Parents change the two AAA cells of a toy's remote, and children must not get at them. This is the cover of the cell bay.

Datum: the middle of the bay's opening, on the remote's flat back.

- Opening: about 22.5 mm wide and 49.5 long.
- At the upper end a slot, 10.6 wide, runs under the back wall and reaches 1.6 past the end of the bay. The wall over it is 1.8 thick.
- At the other end, 29 from the datum, an M2.5 steel nut sits 3.5 below the surface.
- Supplied with it: an M2.5 × 8 pan head screw, its shank necked to Ø1.8 over the first 4.8 mm.
- It opens only with a tool, and by toy rules the screw must stay on the cover when undone.
- It must survive drops and many cell changes, and be easy to lift off.

One per remote: 100,000 a year.

One screw and one hook hold the cover, so a single tool opens it. It is an ABS injection moulding, 1.5 mm thick.

The plate is 24.6 × 51.6 mm and laps the opening by about 1 mm everywhere but at the tab, so it can't be pushed in. At the upper end a stepped tab, 10 mm wide and 1.1 thick, reaches 1.0 mm under the back wall with 0.2 mm of play. Above the tab the plate's edge is cut back. The mould can then reach the tab from both sides without a slide.

At the other end the plate narrows to an ear for the screw. The ear is tapped M2.5 after moulding, and the screw is wound through it once. The thin neck then turns freely in the ear, while the thread can't slip back out. Undone, the 3.2 mm of thread fits in the 3.5 mm between cover and nut.

Four ridges, 0.4 mm high, give a thumb grip for lifting it off.

The model, in build123d:

```python
"""Remote door."""

import math
from build123d import *

WALL = 1.8
ABOVE = 60
DOOR = 1.5
DOOR_TAB = 10
DOOR_THREAD = 2.5
CELL_BAY = (22, 49)
CELL_BAY_Z = 46


def pair(points):
    """The points and their mirror images across the middle."""
    return [*points, *((-p[0], *p[1:]) for p in reversed(points) if p[0])]


def oblong(x0, x1, y0, y1):
    return [(x0, y0), (x1, y0), (x1, y1), (x0, y1)]


def grown(outline, by):
    """An outline moved outward, with mitred corners."""
    way = math.copysign(1, sum(a[0] * b[1] - a[1] * b[0] for a, b in zip(outline, outline[1:] + outline[:1])))
    out = []
    for a, b, c in zip(outline[-1:] + outline[:-1], outline, outline[1:] + outline[:1]):
        u, v = (Vector(b) - Vector(a)).normalized(), (Vector(c) - Vector(b)).normalized()
        k = way * by / (1 + u.dot(v))
        out.append((b[0] + k * (u.Y + v.Y), b[1] - k * (u.X + v.X)))
    return out


def prism(outline, z0=-1, z1=ABOVE, draft=0.0):
    """An outline at z0 carried to z1; a positive draft narrows it on the way."""
    near, far = [(*p, z0) for p in outline], [(*p, z1) for p in grown(outline, -abs(z1 - z0) * math.tan(math.radians(draft)))]
    sides = [[near[k - 1], near[k], far[k], far[k - 1]] for k in range(len(near))]
    return Solid(Shell([Face(Wire.make_polygon(rim)) for rim in (near, far, *sides)]))


REMOTE_DOOR_SCREW_Z = CELL_BAY_Z - CELL_BAY[1] / 2 - 4.5
size = CELL_BAY
screw_y = REMOTE_DOOR_SCREW_Z - CELL_BAY_Z
hole = DOOR_THREAD

x, y = size[0] / 2 + 1.3, size[1] / 2
with BuildPart() as lid:
    with BuildSketch():
        Polygon(*pair([(DOOR_TAB / 2 + 1, y - 0.2), (DOOR_TAB / 2 + 1, y + 1.3), (x, y + 1.3), (x, -y - 1.3), (5, -y - 1.3), (3.3, screw_y - 3.3)]), align=None)
        with Locations((0, screw_y)):
            Circle(hole / 2, mode=Mode.SUBTRACT)
    extrude(amount=DOOR)
    add(prism(oblong(-DOOR_TAB / 2, DOOR_TAB / 2, y - 1.3, y - 0.2), 0.5, -WALL - 1.3))
    add(prism(oblong(-DOOR_TAB / 2, DOOR_TAB / 2, y - 1.3, y + 1.2), -WALL - 0.2, -WALL - 1.3))
    with BuildSketch(Plane.XY.offset(DOOR)):
        with GridLocations(1, 2.5, 1, 4):
            Rectangle(14, 1)
    extrude(amount=0.4)

result = lid.part
```
